This is the middle length of a climbing robot's weather cover, 336 mm between the seams where two end sections are bonded on. From the floor's top face and the middle fan's axis: three fans 115 mm apart blow upward through 81 mm bores and end in flanges of 92 mm at 72.5 mm height, each with a 3 mm foam ring; two cross frames, 57.5 mm ahead and behind, offer M3 threads at 102.5 mm height, 43 mm off the centre line; side rails with a 2 mm foam strip top out at 81.2 mm, with nuts 155 mm off the centre line, at the middle and 101 mm to each side of it. The handle bars above leave 125 mm of height. It sees rain, wash water, sunlight and handling, but no working load; 60 a year.

With no load to carry, the shape is set by air and water. Each fan gets a funnel that opens from 83 to 101 mm over 35 mm of height. The throat is 2 mm wider than the bore, so no edge stands in the jet, and the mouths, with their rounded edges, still leave 9 mm of flat deck between them.

A flat land under each funnel stops 2 mm above the fan's flange and squeezes the foam ring by 1 mm. Bosses 1.5 mm high under the side lips land on the rails and limit the strip's squeeze to 0.5 mm. Four pillars rest on the cross frames, so the deck screws don't bend the deck.

At 60 a year a mould this size isn't worth making. I print it in PA12 with 1.8 mm walls, then fill and paint it against water and sun. Inner flanges at both ends give the adhesive its area, and two 4 mm pins on each, 220 mm apart, register the neighbours. The flanges stay unpainted.

The part in FreeCAD (millimetres):

```python
"""Shell middle, cut from the whole cover. z = 0 lies 25.5 below the floor's top face, on the middle fan's axis."""

import math
import FreeCAD as App
import Part
from FreeCAD import Vector

SIDES = (-1, 1)  # left, right; the boom end (-x) is the front
CORNERS = [(sx, sy) for sy in SIDES for sx in SIDES]
CLEAR = {2.5: 2.9, 3: 3.4, 4: 4.5, 5: 5.5, 6: 6.6}
FLOOR_Z, SHEET = 24, 1.5
FLOOR_TOP = FLOOR_Z + SHEET
RAIL_Y = 130
RAIL_TOP = 106.7
CROSS_TOP = 128
FAN_PITCH = 115
FAN_X = (-FAN_PITCH, 0, FAN_PITCH)
CROSS_X = FAN_PITCH / 2
WALL, SEAM_X, SEAM_FLANGE = 1.8, 168, 7
SEAM_PIN, SEAM_PIN_TIP, SEAM_PIN_AT = 4, 0.5, (110, 113)  # two pins register each seam
DOME_CORE = (-147, 160, 80)  # front, rear and half width of the rectangle that the dome runs round
DOME_FOOT, DOME_EDGE, DOME_ROUND, DOME_TOP, DECK_FOOT = 65, (54, 118), 13, 126, (90, 112)
DECK_Z, DECK_R, DECK_SCREW_Y = 135, 58, 43
WELL_MOUTH, WELL_THROAT, WELL_Z, WELL_LAND, WELL_ROUND = 101, 83, 100, 92, 3
LIP_Y, LIP_Z, LIP_SCREW_Y, LIP_SCREW_X = 162, 110, 155, (-101, 0, 101)
LIP_REACH = 90  # of the lips from the dome's core, past the sides at LIP_Y
LIP_BOSS = 7  # under each lip screw, down to the rail
RETURN_Y = 125
SHELL_BLEND = 8  # round the bays
POST_TOP = 206

UP = Vector(0, 0, 1)

DECK_SCREWS = [(sx * CROSS_X, sy * DECK_SCREW_Y) for sx, sy in CORNERS]
LIP_SCREWS = [(x, sy * LIP_SCREW_Y) for sy in SIDES for x in LIP_SCREW_X]


def pegs(d, length, points, z):
    """Cylinders that run up from z at each point."""
    return [Part.makeCylinder(d / 2, length, Vector(x, y, z)) for x, y in points]


def arc(start, centre, end):
    """The shorter arc between two points."""
    middle = (start - centre) + (end - centre)
    middle.normalize()
    return Part.Arc(start, centre + middle * (start - centre).Length, end).toShape()


def round_off(before, corner, after, radius):
    """Start, centre and end of the arc that rounds a corner."""
    a, b = before - corner, after - corner
    a.normalize()
    b.normalize()
    half = a.getAngle(b) / 2
    middle = a + b
    middle.normalize()
    length = radius / math.tan(half)
    return corner + a * length, corner + middle * (radius / math.sin(half)), corner + b * length


def outline(points, rounds):
    """A closed profile (radius, z); rounds gives the radius by corner number."""
    points = [Vector(r, 0, z) for r, z in points]
    edges, at = [], points[0]
    for number in range(1, len(points)):
        corner = points[number]
        if number in rounds:
            start, centre, end = round_off(points[number - 1], corner, points[number + 1], rounds[number])
            edges += [Part.LineSegment(at, start).toShape(), arc(start, centre, end)]
            at = end
        else:
            edges.append(Part.LineSegment(at, corner).toShape())
            at = corner
    edges.append(Part.LineSegment(at, points[0]).toShape())
    return Part.Face(Part.Wire(edges))


def run_round(profile, front, rear, half):
    """The profile (radius, z), which starts at radius 0, carried round a rectangle and filling it."""
    corner, middle = Vector(rear, half, 0), (front + rear) / 2
    end = profile.translated(corner)
    side = end.rotated(corner, UP, 90)
    parts = [side.extrude(Vector(middle - rear, 0, 0))]
    if half:
        heights = [v.Z for v in profile.Vertexes]
        low, high = min(heights), max(heights)
        parts.append(end.extrude(Vector(0, -half, 0)))
        parts.append(Part.makeBox(rear - middle, half, high - low, Vector(middle, 0, low)))
    ring = end.revolve(corner, UP, 90).multiFuse(parts).removeSplitter()
    ring = ring.fuse(ring.mirror(Vector(0, 0, 0), Vector(0, 1, 0))).removeSplitter()
    return ring.fuse(ring.mirror(Vector(middle, 0, 0), Vector(1, 0, 0))).removeSplitter()


def dome_profile(inset):
    """The dome's section, running out into the flat lip over the bays."""
    radius, lip, bottom = DOME_ROUND - inset, LIP_Z - inset, FLOOR_TOP - inset
    blend = 0 if inset else SHELL_BLEND
    foot = Vector(DOME_FOOT - inset, 0, FLOOR_TOP)
    edge = Vector(DOME_EDGE[0] - inset, 0, DOME_EDGE[1] - inset)
    top = Vector(0, 0, DOME_TOP - inset)
    _, centre, shoulder = round_off(foot, edge, top, radius)

    # the blend touches both the lip and the dome's rounded edge
    rise = lip + blend - centre.z
    hollow = Vector(centre.x + math.sqrt((radius + blend) ** 2 - rise ** 2), 0, lip + blend)
    touch = centre + (hollow - centre) * (radius / (radius + blend))
    land = Vector(hollow.x, 0, lip) if blend else touch

    edges = Part.makePolygon([
        shoulder, top, Vector(0, 0, bottom), Vector(LIP_REACH, 0, bottom), Vector(LIP_REACH, 0, lip), land,
    ]).Edges
    if blend:
        edges.append(arc(land, hollow, touch))
    edges.append(arc(touch, centre, shoulder))
    return Part.Face(Part.Wire(edges))


def shell_body(inset):
    """The shell's outside, or with an inset the room within it."""
    deck = [
        (0, DECK_FOOT[1] - inset),
        (DECK_FOOT[0] - inset, DECK_FOOT[1] - inset),
        (DECK_R + 1 - inset, DECK_Z - 4 - inset),
        (DECK_R - inset, DECK_Z - inset),
        (0, DECK_Z - inset),
    ]
    body = run_round(dome_profile(inset), *DOME_CORE)
    return body.fuse(run_round(outline(deck, {2: 2, 3: 2.5 - inset}), -FAN_PITCH, FAN_PITCH, 0)).removeSplitter()


def wells(grow):
    """The funnels over the fans, with rounded mouths."""
    throat, mouth = WELL_THROAT / 2 + grow, WELL_MOUTH / 2 + grow
    profile = [(0, WELL_Z), (throat, WELL_Z), (mouth, DECK_Z), (mouth + 4, DECK_Z), (mouth + 4, DECK_Z + 2), (0, DECK_Z + 2)]
    funnel = outline(profile, {2: WELL_ROUND}).revolve(Vector(0, 0, 0), UP, 360)
    return [funnel.translated(Vector(x, 0, 0)) for x in FAN_X]


def seam_flange(s):
    """The flange by which the sections are bonded."""
    half = [(RETURN_Y - 1, LIP_Z - WALL), (RETURN_Y - 1, LIP_Z - SEAM_FLANGE), (DECK_R, DECK_Z - 2 * SEAM_FLANGE)]
    flange = [
        (-LIP_Y / 2, DECK_Z + 5), (LIP_Y / 2, DECK_Z + 5), (RAIL_Y + 8, DECK_Z), (RAIL_Y + 8, LIP_Z - WALL),
        *half, *((-y, z) for y, z in reversed(half)),
        (-RAIL_Y - 8, LIP_Z - WALL), (-RAIL_Y - 8, DECK_Z),
    ]
    points = [Vector(s * SEAM_X - WALL, y, z) for y, z in flange]
    return Part.Face(Part.makePolygon(points + points[:1])).extrude(Vector(2 * WALL, 0, 0))


def seam_pin(at, way):
    straight = WALL - SEAM_PIN_TIP
    pin = Part.makeCylinder(SEAM_PIN / 2, straight, at, way)
    tip = Part.makeCone(SEAM_PIN / 2, SEAM_PIN / 2 - SEAM_PIN_TIP, SEAM_PIN_TIP, at + way * straight, way)
    return pin.fuse(tip)


room = shell_body(WALL)
for tool in wells(WALL):
    room = room.cut(tool)
for tool in pegs(WELL_LAND, WALL, [(x, 0) for x in FAN_X], WELL_Z):
    room = room.cut(tool)
for tool in pegs(10, DECK_Z - CROSS_TOP, DECK_SCREWS, CROSS_TOP):
    room = room.cut(tool)
for s in SIDES:
    room = room.cut(seam_flange(s))

section = shell_body(0).common(Part.makeBox(2 * SEAM_X, 2 * LIP_Y, POST_TOP, Vector(-SEAM_X, -LIP_Y, 0)))
section = section.cut(room)
for tool in wells(0):
    section = section.cut(tool)
section = section.removeSplitter()

bosses = pegs(LIP_BOSS, LIP_Z - WALL - RAIL_TOP, LIP_SCREWS, RAIL_TOP)
bosses += pegs(20, 0.8, [(CROSS_X, DECK_SCREW_Y)], DECK_Z)
section = section.multiFuse(bosses).removeSplitter()

bores = pegs(CLEAR[3], 10, DECK_SCREWS, DECK_Z + 1 - 10)
bores += pegs(CLEAR[3], 10, LIP_SCREWS, LIP_Z - 10)
bores += pegs(6.4, 3, DECK_SCREWS, DECK_Z + 1 - 3)
for tool in bores:
    section = section.cut(tool)

pins = [seam_pin(Vector(sx * SEAM_X, sy * SEAM_PIN_AT[0], SEAM_PIN_AT[1]), Vector(sx, 0, 0)) for sx, sy in CORNERS]
result = section.multiFuse(pins).removeSplitter()
Part.show(result)
```
